- Upper case of a floor-cleaning robot. It shows on all sides and carries the controls and a lift-off lid.
- Datum: body centre on the floor, front toward -y, mm.
- Base: round rim of radius 123.5 at height 28.5, with a centring ring of radius 121.9 inside. Six fixing points at radius 110, every 60° from +x, seats at height 46 in cups 5.8 across and 1.5 deep. Tapping screws 2.6 x 8 from below, here and at the circuit board.
- Lid: radius 115, resting at height 57.2, underside at 62.2. Three tabs 1.2 x 12 at radius 106 (30°, 150°, 270°). Three magnets 4 x 2 at radius 100 (90°, 210°, 330°), undersides at 60.2; they pull on three like ones in this part, tops at 59.2.
- Dust box passes through an opening 124 x 58.4 centred at (0, 38), with its -x front corner cut by 17.5. Its latch needs 8 x 18 more at (62, 38).
- Circuit board, top at height 50, fixed at (-73, -22) and (-92, 14). Button 16 across at (-86.5, 0), socket 5.8 at (-87, -20), lamp 3 at (-70.5, 0).
- A fan reaches height 55.1, and the base's well round the dust box 55.2.
- 200,000 a year.

The wall is seen and the deck is hidden, so one ABS moulding does both, with the polish on the outside. Walls are 1.8 mm with 1° of draft, but 1.5 mm round the lid's recess. The deck spans heights 55.4 to 57.2, which clears the fan by 0.3 mm and the dust box's well by 0.2 mm, and carries the lid.

The recess has a radius of 115.6, a gap of 0.6 mm round the lid. Over the board the deck rises as a pod to height 62, just under the lid, to make room for the button's flange and the socket. A hollow post 12 mm across props the lid's middle. It also takes the sprue, so the gate mark is hidden.

Six bosses hang from the deck to the base's seats. Ribs 1 mm wide tie them to the wall. That is 56 % of its thickness, and ABS behind a visible face should stay within 60 %; at 1.2 mm (67 %) sink marks might show. Two more bosses reach down to the board. The magnets sit in cups on the deck. Every opening faces up or down, so the tool needs no side action.

CAD program (CadQuery, mm):

```python
"""Shell."""

from math import cos, radians, sin, sqrt, tan
import cadquery as cq

WALL = 1.8  # shell and lid
THIN = 1.5  # wall round the lid's recess
RIB = 1  # behind faces that show
DRAFT = 1
RIB_DRAFT = 0.6
PLAY = 0.2  # between mouldings, and in running fits on the diameter
LEAD_IN = 0.3
PILOT = 2
BOSS = 5.6
RADIUS = 124
HEIGHT = 64
SEAM_Z = 28.5  # the white wall ends on the black base
CREASE_Z = 61.5  # wall to shoulder
SHOULDER_Z = 62.2
LID_R = 115
LID_GAP = 0.6
BUTTON_AT = (-86.5, 0)
BUTTON_D = 16
SOCKET_AT = (-87, -20)
SOCKET_HOLE = 6
LAMP_AT = (-70.5, 0)
DECK_Z = 57.2
DECK_UNDER = DECK_Z - WALL
LID_UNDER = HEIGHT - WALL
POD_AT, POD_SIZE, POD_Z = (-82, -4), (34, 52, 6), 62  # raised roof over the controls
PROP_D = 12  # hollow post under the middle of the lid; it takes the sprue
TAB_R, TAB_ANGLES, TAB_SIZE = 106, (30, 150, 270), (1.2, 12)
MAGNET_R, MAGNET_ANGLES, MAGNET_D, MAGNET_H = 100, (90, 210, 330), 4, 2
MAGNET_GAP = 1  # a pair pulls with 1.4 N across it
TOWER_R, TOWER_COUNT, TOWER_Z = 110, 6, 46  # screws that close the case
BOX_Y = 38
WELL_SIZE = (124, 58.4, 4, 17.5)
LATCH_ROOM = (8, 18, 2)
BOARD_Z = 48.4
BOARD_H = 1.6
BOARD_TOP = BOARD_Z + BOARD_H
BOARD_SCREWS = [(-73, -22), (-92, 14)]


def polar(r, angle):
    return r * cos(radians(angle)), r * sin(radians(angle))


def lean(height, draft=DRAFT):
    return height * tan(radians(draft))


TOWERS_AT = [polar(TOWER_R, k * 360 / TOWER_COUNT) for k in range(TOWER_COUNT)]
MAGNETS_AT = [polar(MAGNET_R, a) for a in MAGNET_ANGLES]
DECK_MAGNET_Z = LID_UNDER - 2 * MAGNET_H - MAGNET_GAP
LATCH_AT = (WELL_SIZE[0] / 2, BOX_Y)


def rounded(size, at, grow=0):
    """A rectangle (width, depth, corner radius), grown all round."""
    return (
        cq.Sketch()
        .push([at])
        .rect(size[0] + 2 * grow, size[1] + 2 * grow)
        .reset()
        .vertices()
        .fillet(size[2] + grow)
    )


def keyed(size, at=(0, 0), grow=0):
    """A rounded rectangle with one front corner cut, so that the dust box goes into its well one way only."""
    w, d, corner = size[0] / 2 + grow, size[1] / 2 + grow, size[3] + grow * (2 - sqrt(2))
    points = [(-w, corner - d), (corner - w, -d), (w, -d), (w, d), (-w, d)]
    outline = cq.Wire.makePolygon([cq.Vector(x, y, 0) for x, y in points], close=True)
    return cq.Sketch().push([at]).face(outline).reset().vertices().fillet(size[2] + grow)


def discs(d, *places):
    return cq.Sketch().push(places or [(0, 0)]).circle(d / 2)


def drafted(outline, z0, z1, draft=RIB_DRAFT):
    """Extrudes an outline from z0 to z1; it narrows on the way by the draft."""
    body = cq.Workplane("XY").placeSketch(outline).extrude(abs(z1 - z0), taper=draft)
    if z1 < z0:
        body = body.mirror("XY")
    return body.translate((0, 0, z0))


def bore(d, z0, z1, *places, lead_in=LEAD_IN, draft=0):
    """Pins for round holes from z0 to z1, chamfered at z0."""
    step = lead_in if z1 > z0 else -lead_in
    pin = turned(
        (0, z0), (d / 2 + lead_in, z0), (d / 2, z0 + step), (d / 2 - lean(abs(z1 - z0), draft), z1), (0, z1)
    ).val()
    return cq.Workplane("XY").pushPoints(places).eachpoint(lambda loc: pin.moved(loc))


def pilot(z0, z1, *places):
    """Cored holes for the tapping screws."""
    return bore(PILOT + 0.06, z0, z1, *places, draft=0.5)


def turned(*points, rounds=None):
    """Revolves a section of (radius, height) points about z; rounds gives the radius at some of its corners."""
    section = cq.Sketch().face(cq.Wire.makePolygon([cq.Vector(r, z, 0) for r, z in points], close=True))
    for k, radius in (rounds or {}).items():
        corner = cq.selectors.NearestToPointSelector((*points[k], 0))
        section = section.reset().vertices(corner).fillet(radius)
    return cq.Workplane("XZ").placeSketch(section).revolve(360, (0, 0, 0), (0, 1, 0))


def pod_room():
    return drafted(rounded(POD_SIZE, POD_AT, grow=-WALL), DECK_UNDER, POD_Z - WALL, DRAFT).union(
        drafted(discs(PROP_D - 2 * WALL), DECK_UNDER, LID_UNDER - WALL, DRAFT)
    )


def shell_room():
    inside, recess = RADIUS - WALL, LID_R + LID_GAP + THIN
    return turned(
        (0, SEAM_Z),
        (inside, SEAM_Z),
        (inside - lean(CREASE_Z - SEAM_Z), CREASE_Z - WALL + 0.1),
        (recess, SHOULDER_Z - WALL + 0.1),
        (recess - 0.1, DECK_UNDER),
        (0, DECK_UNDER),
        rounds={2: 0.5, 3: 0.5},
    )


def tabs(grow=0):
    places = [cq.Location((0, 0, 0), (0, 0, 1), a) * cq.Location((TAB_R, 0, 0)) for a in TAB_ANGLES]
    return (
        cq.Sketch()
        .push(places)
        .rect(TAB_SIZE[0] + 2 * grow, TAB_SIZE[1] + 2 * grow)
        .reset()
        .vertices()
        .fillet(0.4)
    )


recess = LID_R + LID_GAP
# from each screw boss to the wall
ties = (
    cq.Sketch()
    .parray((TOWER_R + RADIUS) / 2 + 0.3, 0, 360, TOWER_COUNT)
    .rect(RADIUS - TOWER_R - 3.4, RIB)
)
shell = (
    turned(
        (0, SEAM_Z),
        (RADIUS, SEAM_Z),
        (RADIUS - lean(CREASE_Z - SEAM_Z), CREASE_Z),
        (recess, SHOULDER_Z),
        (0, SHOULDER_Z),
        rounds={2: 1.2},
    )
    .cut(shell_room())
    .union(drafted(ties, CREASE_Z - 0.8, TOWER_Z + 3))
    .cut(drafted(discs(2 * recess), SHOULDER_Z, DECK_Z, DRAFT))
    .union(drafted(discs(BOSS + 0.2, *TOWERS_AT), DECK_UNDER, TOWER_Z))
    .cut(pilot(TOWER_Z, DECK_UNDER + 0.5, *TOWERS_AT))
)
# pod over the board, post under the lid
shell = (
    shell.union(drafted(rounded(POD_SIZE, POD_AT), DECK_Z, POD_Z, DRAFT))
    .union(drafted(discs(PROP_D), DECK_Z, LID_UNDER, DRAFT))
    .cut(pod_room())
    .union(drafted(discs(BOSS + 0.2, *BOARD_SCREWS), POD_Z - WALL, BOARD_TOP))
    .cut(pilot(BOARD_TOP, POD_Z - WALL + 0.5, *BOARD_SCREWS))
)
for d, at in ((BUTTON_D + 2 * PLAY, BUTTON_AT), (SOCKET_HOLE + PLAY, SOCKET_AT), (3, LAMP_AT)):
    shell = shell.cut(bore(d, POD_Z - WALL, POD_Z, at))
# opening for the dust box, slots and magnet seats for the lid
shell = (
    shell.cut(drafted(keyed(WELL_SIZE, (0, BOX_Y), 0.3), DECK_Z, DECK_UNDER, DRAFT))
    .cut(drafted(rounded(LATCH_ROOM, LATCH_AT), DECK_Z, DECK_UNDER, DRAFT))
    .cut(drafted(tabs(0.3), DECK_Z, DECK_UNDER, DRAFT))
    .union(drafted(discs(MAGNET_D + 2.4, *MAGNETS_AT), DECK_Z, DECK_MAGNET_Z + MAGNET_H))
    .cut(bore(MAGNET_D + 0.1, DECK_MAGNET_Z + MAGNET_H, DECK_MAGNET_Z, *MAGNETS_AT))
)

result = shell
```
